The plastic spray tank is fixed at its nose and must be held down at its rear by two brackets, 400 a year. It must still be free to grow with heat.

Datum: where the tank's upright rear face meets the deck. An M8 thread in that face lies 38 mm above the deck. The two threads are 592 mm apart across the machine, and the nose fixing is 954 mm ahead. Two M6 screws come up through round holes in the deck, 30 and 54 mm behind the face, and take lock nuts on top.

The deck continues 106 mm behind the face, and the tank's tail overhangs 99 mm above it. Allow 800 N upward on each bracket. HDPE grows 0.15 mm per metre and kelvin; allow 30 K either way. Spilled crop chemicals run over this spot.

Growth first: 954 mm of HDPE moves 0.143 mm per kelvin, so 30 K asks 4.3 mm. The slots in the foot are 15 mm long for M6 screws and allow 4.5 mm each way. Sideways, each thread moves 1.3 mm, and the 13 mm slot in the upright allows 2.5 mm. Tight screws would grip the bracket and stop all this, so the M6 lock nuts and the M8 bolt are backed off a quarter turn from tight, and thread-locking compound holds the bolt there.

The shape is a simple angle, 50 mm wide, laser-cut and bent once. The 800 N pulls up in the upright, 27.5 mm from the nearer foot screw, or 31.8 mm once cold has drawn the tank 4.3 mm forward. That makes 25.4 N m where the slot leaves 43.4 mm of width. At 5 mm thick the modulus is 181 mm³ and the stress 141 MPa, which 304 stands. I choose stainless because the sliding tank would soon rub paint off, and chemicals collect here. The bend has a 6 mm inside radius.

The model, in FreeCAD:

```python
"""Tank bracket. It holds the tank's rear down; the slots let the tank grow with heat, and the bosses in its nose take the thrust."""

import math

import FreeCAD as App
import Part
from FreeCAD import Vector

CLEAR = {3: 3.4, 4: 4.5, 5: 5.5, 6: 6.6, 8: 9, 10: 11, 16: 17.5}  # ISO 273 clearance holes
RAIL = 40
RAIL_Z = 465
RAIL_TOP = RAIL_Z + RAIL / 2
DECK_T = 2
DECK_TOP = RAIL_TOP + DECK_T
FLOOR_Z = DECK_TOP
TANK_REAR = 108
BRACKET_T = 5
BRACKET_BOSS_Z = 525
BRACKET_SCREWS_X = (138, 162)


def bent(length, height, t, r, y):
    """The section of a sheet t thick, bent up at x = 0 with inside radius r, in the XZ plane at y."""
    c = t + r  # centre of the bend, and its outside radius
    outer = c - c * math.cos(math.pi / 4)
    inner = c - r * math.cos(math.pi / 4)
    p = [Vector(x, y, z) for x, z in [(c, 0), (length, 0), (length, t), (c, t), (t, c), (t, height), (0, height), (0, c)]]
    return Part.Face(Part.Wire([
        Part.LineSegment(p[0], p[1]).toShape(),
        Part.LineSegment(p[1], p[2]).toShape(),
        Part.LineSegment(p[2], p[3]).toShape(),
        Part.Arc(p[3], Vector(inner, y, inner), p[4]).toShape(),
        Part.LineSegment(p[4], p[5]).toShape(),
        Part.LineSegment(p[5], p[6]).toShape(),
        Part.LineSegment(p[6], p[7]).toShape(),
        Part.Arc(p[7], Vector(outer, y, outer), p[0]).toShape(),
    ]))


def slot(centre, along, across, length, width, depth):
    """A slot of overall length and width, cut depth deep along the normal of along and across."""
    a = along * ((length - width) / 2)
    b = across * (width / 2)
    end = along * (length / 2)
    face = Part.Face(Part.Wire([
        Part.LineSegment(centre - a - b, centre + a - b).toShape(),
        Part.Arc(centre + a - b, centre + end, centre + a + b).toShape(),
        Part.LineSegment(centre + a + b, centre - a + b).toShape(),
        Part.Arc(centre - a + b, centre - end, centre - a - b).toShape(),
    ]))
    return face.extrude(along.cross(across) * depth)


X, Y, Z = Vector(1, 0, 0), Vector(0, 1, 0), Vector(0, 0, 1)

part = bent(72, BRACKET_BOSS_Z - FLOOR_Z + 16, BRACKET_T, 6, -25).extrude(Vector(0, 50, 0))
part = part.cut(slot(Vector(0, 0, BRACKET_BOSS_Z - FLOOR_Z), Y, Z, 13, CLEAR[8], BRACKET_T))
for x in BRACKET_SCREWS_X:
    part = part.cut(slot(Vector(x - TANK_REAR, 0, 0), X, Y, 15, CLEAR[6], BRACKET_T))

result = part
Part.show(result)
```
